Design the body of a short servo motor that hangs inside a robot's base. It holds the stator, the rear bearing and the angle sensor in line with the shaft.

Distances run back from the joint with the front end shield.

- End shield: 70 mm spigot, 3 mm long; four M4 threads on an 86 mm circle
- Stator: 70 mm across, from 12 to 37 mm; windings reach 5 mm past each end
- Rear bearing: 28 mm outside, from 44 to 52 mm. It must float under a spring washer 1.4 mm high, and its outer ring must not creep
- Resolver stator: 52 mm across, from 57 to 64 mm
- Tail cover at 70 mm, with three M3 screws on a 59 mm circle
- A motor lead and a resolver lead leave sideways
- The windings carry 200 V; the body is earthed through its joint with the end shield, metal on metal
- Peak torque 2.7 N m, 5,400 rpm
- The motor goes in through a 95 mm hole

Yearly need: 600.

Alignment of stator and bearing decides this part. I turn it from 6061 and bore the 70 mm stator seat and the 28 mm bearing seat in one chucking from the open front. Aluminium also carries heat away from the windings. The part is black anodised, but the flange's front face is masked and stays bare: anodising insulates, and the body gets its earth there.

The stator stops against a 1 mm step and is bonded. At peak torque the bond carries 2,700 / (35 × π × 70 × 25) = 0.014 MPa. The same bore takes the end shield's spigot.

Behind the bearing, a thin web with a 22 mm hole backs the spring washer. A groove 2 mm wide in the bearing seat takes an O-ring, which keeps the floating outer ring from creeping. The resolver's 52 mm seat is bored from the tail.

The body is 76 mm across, about 3 mm thick over the stator. A 94 mm flange, 5 mm thick, takes four M4 screws and still passes the 95 mm hole. Three M3 threads hold the tail cover, and a 5 mm and a 4 mm hole let out the leads.

The part in FreeCAD (millimetres):

```python
"""Shoulder housing. z points to the front: the joint with the end shield lies at z = -8, and the tail at z = -78."""

import math

import FreeCAD as App
import Part
from FreeCAD import Vector

EASY = 0.1
LEAD_IN = 0.5
GROOVE_W = 2
GROOVE_DEPTH = 1.2
SET_OD, SET_STACK = 70, 25
BEARING_OD, BEARING_W = 28, 8  # ISO 15
REAR_WAVE_H = 1.4
FLANGE_T = 8
COLLAR_T = 5
STACK_Z = -20
RESOLVER_D = 52
RESOLVER_T = 7
LID_PCD = 59

BODY_D = 76
FLANGE_D = 94
FLANGE_PCD = 86
stack_z = STACK_Z - SET_STACK
bearing_z = stack_z - 7 - BEARING_W
pocket_z = bearing_z - 3
resolver_z = pocket_z - 2 - RESOLVER_T
tail_z = resolver_z - 6

UP = Vector(0, 0, 1)
DOWN = Vector(0, 0, -1)
PITCH = {3: 0.5}
CLEAR = {4: 4.5}
SHOULDER_LEADS = (210, 150)


def polar(radius, angle, z=0):
    return Vector(radius * math.cos(math.radians(angle)), radius * math.sin(math.radians(angle)), z)


def circle_of(pcd, count, z, first):
    return [polar(pcd / 2, first + 360 * k / count, z) for k in range(count)]


def lead_hole(d, outside, inside, angle, z):
    return Part.makeCylinder(d / 2, (outside - inside) / 2 + 1, polar(outside / 2, angle, z), polar(-1, angle))


def tapped_hole(d, depth, point, along):
    """A blind thread is drilled on past its end."""
    thread = Part.makeCylinder(d / 2, depth, point, along)
    drill = Part.makeCylinder((d - PITCH[d]) / 2, depth + 3 * PITCH[d], point, along)
    return thread.fuse(drill)


def stepped(start, steps, outward):
    """A turned contour as radius, z. Corners that stand out get a lead-in.

    steps: (diameter, z where it ends); a third entry is that step's chamfer.
    """
    points = []
    for k, (d, end, *own) in enumerate(steps):
        lead_in = own[0] if own else LEAD_IN
        for z, other, way in ((start, k - 1, 1), (end, k + 1, -1)):
            proud = outward * (d - steps[other][0]) / 2 if 0 <= other < len(steps) else d
            if lead_in and proud > 1.8:
                points += [(d / 2 - outward * lead_in, z), (d / 2, z + way * lead_in)][::way]
            else:
                points.append((d / 2, z))
        start = end
    return points


def turned(start, outside, inside):
    """The half section of a round piece, from its outer and inner steps; both rise along z from start."""
    contour = stepped(start, outside, 1) + stepped(start, inside, -1)[::-1]
    points = [Vector(r, 0, z) for r, z in contour]
    return Part.Face(Part.makePolygon(points + points[:1]))


# From the tail: resolver seat; rear bearing with its wave washer; end windings; stator seat.
outside = [(BODY_D - EASY, -FLANGE_T - COLLAR_T), (FLANGE_D, -FLANGE_T)]
inside = [
    (RESOLVER_D, resolver_z + RESOLVER_T),
    (RESOLVER_D - 3, pocket_z),
    (22, bearing_z - REAR_WAVE_H, 0),
    (BEARING_OD, bearing_z + BEARING_W),
    (SET_OD - 2, stack_z),
    (SET_OD, -FLANGE_T),
]
profile = turned(tail_z, outside, inside)
piece = profile.revolve(Vector(0, 0, 0), UP, 360)

# The groove in the floating bearing's seat, whose O-ring keeps the outer ring from creeping.
groove_z = bearing_z + (BEARING_W - GROOVE_W) / 2
groove = Part.makeCylinder(BEARING_OD / 2 + GROOVE_DEPTH, GROOVE_W, Vector(0, 0, groove_z))
piece = piece.cut(groove)

# flange screws
holes = [
    Part.makeCylinder(CLEAR[4] / 2, COLLAR_T, point, DOWN)
    for point in circle_of(FLANGE_PCD, 4, -FLANGE_T, 45)
]
# power lead
holes.append(lead_hole(5, BODY_D, SET_OD - 3, SHOULDER_LEADS[0], stack_z - 3.5))
# lid screws
holes += [tapped_hole(3, 7, point, UP) for point in circle_of(LID_PCD, 3, tail_z, 0)]
# resolver lead
holes.append(lead_hole(4, BODY_D, RESOLVER_D, SHOULDER_LEADS[1], tail_z + 3.2))

result = piece.cut(holes)
Part.show(result)
```
